A servo must stand over the pivot of a gate that works under water; twenty holders are needed a year. The datum is the pivot's axis, with height 0 on the plastic prong below. The prong offers two 4 mm holes at x = −36, y = ±7. The servo's lugs rest at height 93, output down on the axis. Its case is 41 × 20, centred at x = −10, and reaches 19 below the lugs, whose holes are at x = −34 and 14, y = ±5. A coupler 19 across fills heights 50 to 73. Its set screw, at height 57, must be reached by a key from 6.5° off the x axis. An 8 mm shaft runs down from it. Between heights 5 and 10 the gate's arm swings from 6.5° to 129.5°, with a hub of 24 mm radius. The servo stalls at 2.9 N m. Salt water splashes everything.

The shape is an open box on one leg, awkward to mill but simple to print in PA12, which does not corrode. The gate's hub sweeps a 24 mm radius, so the only foot stands behind it, from x = −42 to −30. A rib braces the foot under the box. The stall torque twists that 12 × 26 foot to about 3 MPa, and loads the two screws, 14 mm apart, with 2.9 / 0.014 = 207 N each. They are tapping screws from below, in 17 mm deep pilot holes. The box has 8 mm end walls and is open at both sides, so the coupler can be seen and rinsed. The servo drops in from above through a pocket 0.6 larger than its case and is held by four tapping screws. A 9 mm hole passes the shaft, and a 6 mm hole in the end wall lets the key reach the set screw.

The model, in FreeCAD:

```python
"""Servo frame. The origin is on the pivot's axis, 64 above the prong: a height above the prong is z + 64."""

import math
import FreeCAD as App
import Part
from FreeCAD import Vector

PILOT = {2.9: 2.3, 3.5: 2.8}  # for tapping screws
SERVO_L = 41
SERVO_W = 20
SERVO_X = -10
SERVO_HOLES = [(SERVO_X + x, y) for x in (-24, 24) for y in (-5, 5)]
PRONG_TOP = -64
PIVOT_D = 8
SHUT = 99.5
SWING = 123
SERVO_SEAT, FRAME_X, FRAME_W, FRAME_BAR, FRAME_ANGLE = 29, (-42, 22), 26, -30, -30
FRAME_SCREWS = [(-36, -7), (-36, 7)]
COUPLER_SCREW_Z = -7


def polar(r, angle):
    return r * math.cos(math.radians(angle)), r * math.sin(math.radians(angle))


def rod(d, z0, z1, at=(0, 0)):
    return Part.makeCylinder(d / 2, z1 - z0, Vector(at[0], at[1], z0))


def slab(length, width, corner, z0, z1, at=(0, 0)):
    """A block centred on a point, with its upright edges rounded."""
    box = Part.makeBox(length, width, z1 - z0, Vector(at[0] - length / 2, at[1] - width / 2, z0))
    return box.makeFillet(corner, [e for e in box.Edges if e.BoundBox.ZLength > 1])


x0, x1 = FRAME_X
body = slab(x1 - x0, FRAME_W, 2, FRAME_BAR, SERVO_SEAT, ((x0 + x1) / 2, 0))
foot = slab(12, FRAME_W, 2, PRONG_TOP, FRAME_BAR, (x0 + 6, 0))  # foot, clear of the gate's sweep
corners = [(x0 + 6, FRAME_BAR), (x0 + 6, FRAME_BAR - 18), (x0 + 30, FRAME_BAR)]
profile = Part.makePolygon([Vector(x, -4, z) for x, z in corners + corners[:1]])
gusset = Part.Face(profile).extrude(Vector(0, 8, 0))
part = body.fuse(foot).fuse(gusset).removeSplitter()

window = slab(x1 - x0 - 16, SERVO_SEAT - FRAME_BAR - 16, 2, -FRAME_W, FRAME_W, ((x0 + x1) / 2, (SERVO_SEAT + FRAME_BAR) / 2))
cuts = [
    window.rotated(Vector(0, 0, 0), Vector(1, 0, 0), 90),
    slab(SERVO_L + 0.6, SERVO_W + 0.6, 2, 0, SERVO_SEAT, (SERVO_X, 0)),
    rod(PIVOT_D + 1, FRAME_BAR, 0),
    Part.makeCylinder(3, x1 + 3, Vector(0, 0, COUPLER_SCREW_Z), Vector(*polar(1, SHUT - SWING - FRAME_ANGLE), 0)),  # for the set screw's key
]
cuts += [rod(PILOT[2.9], SERVO_SEAT - 9, SERVO_SEAT, at) for at in SERVO_HOLES]
cuts += [rod(PILOT[3.5], PRONG_TOP, PRONG_TOP + 17, at) for at in FRAME_SCREWS]
for tool in cuts:
    part = part.cut(tool)

result = part.removeSplitter()
Part.show(result)
```
